- Closes the right wing ahead of the outer half of an aileron and carries its hinge wire.
- Datum: the hinge line at the aileron's outer end; s inward, x aft.
- Wire: 2 mm carbon, bonded into this piece and ending at s = -15.4.
- Aileron: 6 mm round nose about the wire. It needs 3.4 mm of end play at s = 0 for growth, and has a notch for a support centred at s = 141.5, 16.8 mm long.
- A neighbouring web ends at s = 290.4.
- Between the wing skins there are 12 to 15 mm of height here; foam starts 11.5 mm ahead of the hinge.
- About 10 N from the aileron at the middle support; it swings 20° each way.
- Rain, sun and vibration. 150 a year.

The wire needs two supports here, and the wing needs a rear wall, so one piece does both. The wall is 7 mm deep, from 10.5 to 3.5 mm ahead of the hinge. That leaves 0.5 mm to the aileron's round nose and 1 mm to the foam. It fills the height between the skins and is bonded to both.

A lug of 12 mm length and 6 mm diameter reaches back to the wire at s = 141.5. With 2.4 mm free at each end in the aileron's notch, it never stops the surface from growing. Beyond the aileron, a 12 mm end block holds the wire's end. Both have 2.3 mm holes, in which the wire is bonded; 10 N on a 2 x 12 mm seat is 0.4 MPa.

Sintered PA12 gives the tapering height and the lug without tooling.

The model, in CadQuery:

```python
"""Outer web, in the aircraft's axes: x aft from the nose, y to the right from the centre line, z up.

The brief's s = 0 lies at (788.5, 2440, 311). Along the hinge the code's z runs the other way, outward from the aileron's horn.
"""

import math
import cadquery as cq

SIDES = (-1, 1)  # left, right
BOND = 0.3  # play of a bonded or sliding seat in printed and cut pieces, on the diameter
GLUE = 0.12
SEAM = 0.3  # half the gap between the two webs
FAR = 3000
UP, AFT = cq.Vector(0, 0, 1), cq.Vector(1, 0, 0)
HALF_SPAN = 2590
WING_NOSE_X, WING_TAIL_X = (305, 655), (672, 850)
WING_CHORD = (sum(WING_TAIL_X) - sum(WING_NOSE_X)) / 2
WING_Z, INCIDENCE, WING_BAY = 313, 1.8, 250
WING_THICK, WING_CAMBER = (47, 19), (8, 4)  # aerofoil
WING_SKIN = 0.38
EDGE, WING_EDGE = 1.2, 2.4  # thickness of trailing edges
HINGE_SHARE = 0.75
AILERON_Y = (1860, 2440)
AILERON_LUG_Y = (2014, 2295)
AILERON_HORN_Y = 1930
KNUCKLE_D, COVE, LUG, WIRE_D, WEB_DEPTH = 6, 3.5, 12, 2, 7
LUG_PLAY, GROWTH = 0.4, 0.007  # a surface is located at its first lug; from there it may grow by the printer's 0.3% and by 40 K


def along(pair, share):
    return pair[0] + (pair[1] - pair[0]) * share


def foil_half(share, thick, edge=EDGE):
    """Half thickness of a NACA four-digit section with a blunt trailing edge."""
    return 5 * thick * (0.2969 * share ** 0.5 - 0.126 * share - 0.3516 * share ** 2 + 0.2843 * share ** 3 - 0.1036 * share ** 4) + edge / 2 * share


def foil_rise(share, camber):
    return camber * (1 - ((share - 0.4) / (0.4 if share < 0.4 else 0.6)) ** 2)


def foil_through(points):
    """An aerofoil's outline through points from the lower trailing edge round the nose to the upper one."""
    spans = len(points) // 2
    round_nose = (points[spans + 1] - points[spans - 1]) * 0.5
    sides = [(points[:spans + 1], [points[1] - points[0], round_nose]), (points[spans:], [round_nose, points[-1] - points[-2]])]
    edges = [cq.Edge.makeSpline(p, tangents=ways, parameters=list(range(spans + 1)), scale=False) for p, ways in sides]
    return cq.Wire.assembleEdges([*edges, cq.Edge.makeLine(points[-1], points[0])])


def foil_shares(first, last, spans=12):
    """Places along the chord, closer at the nose, each with its side: -1 below, 0 the nose, 1 above."""
    return [(along((first, last), 1 - math.cos(k / spans * math.pi / 2)), (k > 0) - (k < 0)) for k in range(-spans, spans + 1)]


def wing_ends(y):
    share = y / HALF_SPAN
    nose, tail = along(WING_NOSE_X, share), along(WING_TAIL_X, share)
    return (cq.Vector(nose, y, WING_Z), cq.Vector(tail, y, WING_Z - (tail - nose) * math.tan(math.radians(INCIDENCE))),
            along(WING_THICK, share), along(WING_CAMBER, share))


def wing_point(y, share, side=0):
    """A point of the wing's mean surface, or of its upper (1) or lower (-1) one."""
    nose, tail, thick, camber = wing_ends(y)
    return nose + (tail - nose) * share + UP * (foil_rise(share, camber) + side * foil_half(share, thick, WING_EDGE))


def bays(y0, y1):
    """Stations along the span, about a chord apart."""
    count = math.ceil((y1 - y0) / WING_BAY)
    return [along((y0, y1), k / count) for k in range(count + 1)]


def under_skin(y, share, side, depth):
    """A point so far under the wing's surface, square to it."""
    way = (wing_point(y, share + 0.0001, side) - wing_point(y, share, side)).normalized()
    return wing_point(y, share, side) + (cq.Vector(way.z, 0, -way.x) * side if side else AFT) * depth


def wing_inside(y0, y1, depth):
    sections = [foil_through([under_skin(y, share, side, depth) for share, side in foil_shares(0, 1 - depth / WING_CHORD)]) for y in bays(y0, y1)]
    return cq.Workplane(obj=cq.Solid.makeLoft(sections, True))


def about(middle, half):
    return middle - half, middle + half


CHORD_WAY = wing_ends(0)[1] - wing_ends(0)[0]
HINGE_WAY = (wing_point(AILERON_Y[1], HINGE_SHARE) - wing_point(AILERON_Y[0], HINGE_SHARE)).normalized()
AILERON_AT = cq.Plane(wing_point(AILERON_HORN_Y, HINGE_SHARE), CHORD_WAY - HINGE_WAY * HINGE_WAY.dot(CHORD_WAY), HINGE_WAY)


def block(x, y, z):
    """A box between three pairs of limits, in the hinge's axes."""
    return (
        cq.Workplane(AILERON_AT)
        .pushPoints([(min(x), min(y), min(z))])
        .box(*(abs(b - a) for a, b in (x, y, z)), centered=False)
    )


def slack(z, stations):
    """End play of a surface at that place along its hinge."""
    return round(LUG_PLAY + GROWTH * abs(z - stations[0]), 1)


def along_hinge(y):
    return (y - AILERON_HORN_Y) / HINGE_WAY.y


AILERON_Z = tuple(along_hinge(y) for y in AILERON_Y)
AILERON_LUGS = [along_hinge(y + 4) for y in AILERON_LUG_Y]
AILERON_BAY = tuple(z + e * slack(z, AILERON_LUGS) for z, e in zip(AILERON_Z, SIDES))
AILERON_WIRE = (AILERON_BAY[0] - LUG, AILERON_BAY[1] + LUG)


def aileron_lining():
    return wing_inside(AILERON_Y[0] - 20, AILERON_Y[1] + 20, WING_SKIN + GLUE)


def make_outer_web():
    """Closes the wing in front of half the aileron, and carries the hinge wire in a lug and an end block."""
    middle = sum(AILERON_WIRE) / 2 + SEAM
    r = KNUCKLE_D / 2
    lug = (
        cq.Workplane(AILERON_AT)
        .workplane(offset=AILERON_LUGS[1] - LUG / 2)
        .moveTo(-COVE - 1, -r)
        .lineTo(0, -r)
        .threePointArc((r, 0), (0, r))
        .lineTo(-COVE - 1, r)
        .close()
        .extrude(LUG)
    )
    wire_hole = cq.Workplane(AILERON_AT).circle((WIRE_D + BOND) / 2).extrude(FAR)
    return (
        aileron_lining()
        .intersect(block((-COVE - WEB_DEPTH, 8), about(0, 30), (middle, AILERON_WIRE[1])))
        .cut(block((-COVE, FAR), about(0, 60), AILERON_BAY))
        .union(lug)
        .cut(wire_hole)
    )


result = make_outer_web()
```
